Two of these close the ends of a servo rotor; 2,400 a year. They keep the magnets from creeping out lengthwise, and they are where the rotor gets balanced, by adding putty and never by drilling.

- Shaft seat: 55.06 mm, pressed.
- Along the shaft there is exactly 7 mm for each plate, between the rotor stack and either a 62 mm collar or a circlip.
- The magnets lie on the stack's rim, from 48.55 to 55.25 mm in radius, and end about 0.2 mm short of its faces.
- The winding's end insulators start at a radius of 59.5 mm, and the resin cast between and beyond them at 57.3 mm. Neither moves.

The magnets' field must not leak through the plate from pole to pole. Speed is 2,000 rpm, and the rotor may reach well over 100 °C.

The plate lies only 0.2 mm from the magnets' ends, so ordinary steel would short their field. Stainless 304 is practically non-magnetic, and it holds a press fit when hot. A laser cuts the blank with its holes, since 2,400 a year don't pay for a die. The faces and bore are then turned, because the plate's thickness sets where the stack sits.

It is 110 mm across. That covers almost the full height of the magnets and leaves 2.3 mm to the standing resin. The bore is 55 mm, a press fit of 0.06 on the seat, with 0.5 mm chamfers so that it starts straight.

Twelve holes of 10 mm at a radius of 41 mm take the putty, about 0.55 cm³ each. Spread evenly, they allow a correction in any direction, and the putty sits inside metal and can't fly off outward.

CAD program (build123d, mm):

```python
"""Balance plate. z from the face that lies on the stack."""

from build123d import *

LEAD_IN = 0.5
CORE_SEAT_D = 55
BALANCE_D = 110
BALANCE_T = 7
PUTTY_R, PUTTY_D, PUTTY_HOLES = 41, 10, 12


def balance_outline(bore):
    with BuildSketch() as outline:
        Circle(BALANCE_D / 2)
        Circle(bore / 2, mode=Mode.SUBTRACT)
        with PolarLocations(PUTTY_R, PUTTY_HOLES):      # they take the balancing putty
            Circle(PUTTY_D / 2, mode=Mode.SUBTRACT)
    return outline.sketch


with BuildPart() as plate:
    extrude(balance_outline(CORE_SEAT_D), amount=BALANCE_T)
    chamfer([e for e in plate.edges().filter_by(GeomType.CIRCLE) if abs(e.radius - CORE_SEAT_D / 2) < 0.01], LEAD_IN)

result = plate.part
```
